The operator's control station hangs on the side of a 50 mm square steel post, with its middle 1215 mm above the floor. It should not face straight sideways: turn it 35 degrees towards the front, so that he can see and hit the stop button as he walks up.

The station is a plastic box 80 mm wide and 190 high. On the centre line of its back are two M4 threaded holes, 150 mm apart and 9 mm deep. Screws can only come from behind, so there must be room for a driver there. The box must clear the post. Somebody will hit the stop button hard. It is the top one, on the box's centre line and 63 mm above its middle; allow 150 N there. One per machine, twelve a year.

One bend gives the angle, so I use a strip of 3 mm S235, laser-cut and bent by 35 degrees. One leg is 50 mm wide, covers the post's side face and is welded there. The other is a 100 mm wing that stands out past the post's rear corner, so its back is open for the driver.

The two 4.5 mm holes lie 56 mm from the bend and 150 mm apart. The box then starts 16 mm from the bend, clear of the post, and ends 4 mm inside the wing's edge. An M4 x 12 screw goes through the 3 mm sheet and uses the full 9 mm of thread.

The bracket is 190 mm high like the box, which backs it fully and makes the bend long. The stop button is only 32 mm below the top, so I count just the 64 mm of bend level with it, which is 96 mm³. A blow of 150 N at 56 mm then gives about 88 MPa, against a yield of 235, so it springs back.

The wing's two free corners stand out 4 mm beside the box, where a hand strikes in a hurry, and square ones could cut it. So they are rounded by 4 mm. The rounding ends level with the box's edge, so the box is still backed fully.

The part in CadQuery (millimetres):

```python
"""Box bracket."""

import math
import cadquery as cq

PLATE = 10
CORNER = 4  # from the box to the wing's edge, and the radius of the wing's free corners
CLEAR = {3: 3.4, 4: 4.5, 5: 5.5, 6: 6.6, 8: 9, 10: 11, 12: 13.5, 16: 17.5, 22: 22.5}
BUTTON_BOX = (80, 190, 32)
BUTTON_BOX_TURN = 35
BOX_SCREWS = 150
BOX_BRACKET = (50, 100, 3)
BOX_WING = (-math.sin(math.radians(BUTTON_BOX_TURN)), math.cos(math.radians(BUTTON_BOX_TURN)))
BOX_BRACKET_LINE = [(-BOX_BRACKET[2] / 2, -BOX_BRACKET[0]), (-BOX_BRACKET[2] / 2, 0),
                    (-BOX_BRACKET[2] / 2 + BOX_BRACKET[1] * BOX_WING[0], BOX_BRACKET[1] * BOX_WING[1])]

BOX_ON_WING = BOX_BRACKET[1] - BUTTON_BOX[0] / 2 - CORNER

thickness = BOX_BRACKET[2]
normal = (BOX_WING[1], -BOX_WING[0])
miter = thickness / 2 * math.tan(math.radians(BUTTON_BOX_TURN / 2))
outside = (0, miter)
inside = (-thickness, -miter)
end = BOX_BRACKET_LINE[2]

middle = cq.Vector(*BOX_BRACKET_LINE[1]) + cq.Vector(*BOX_WING) * BOX_ON_WING

# the bent sheet; the inside radius is one thickness
bracket = (
    cq.Workplane("XY")
    .polyline([
        (0, -BOX_BRACKET[0]),
        outside,
        (end[0] + normal[0] * thickness / 2, end[1] + normal[1] * thickness / 2),
        (end[0] - normal[0] * thickness / 2, end[1] - normal[1] * thickness / 2),
        inside,
        (-thickness, -BOX_BRACKET[0]),
    ])
    .close()
    .extrude(BUTTON_BOX[1] / 2, both=True)
    .edges("|Z").edges(cq.selectors.NearestToPointSelector((*inside, 0))).fillet(thickness)
    .edges("|Z").edges(cq.selectors.NearestToPointSelector((*outside, 0))).fillet(2 * thickness)
    .faces(">Y").edges("not |Z").fillet(CORNER)  # the short edges of the wing's end
)

screw_holes = (
    cq.Workplane(cq.Plane(origin=middle, xDir=(*BOX_WING, 0), normal=(*normal, 0)))
    .pushPoints([(0, -BOX_SCREWS / 2), (0, BOX_SCREWS / 2)])
    .circle(CLEAR[4] / 2)
    .extrude(PLATE, both=True)
)

result = bracket.cut(screw_holes)
```
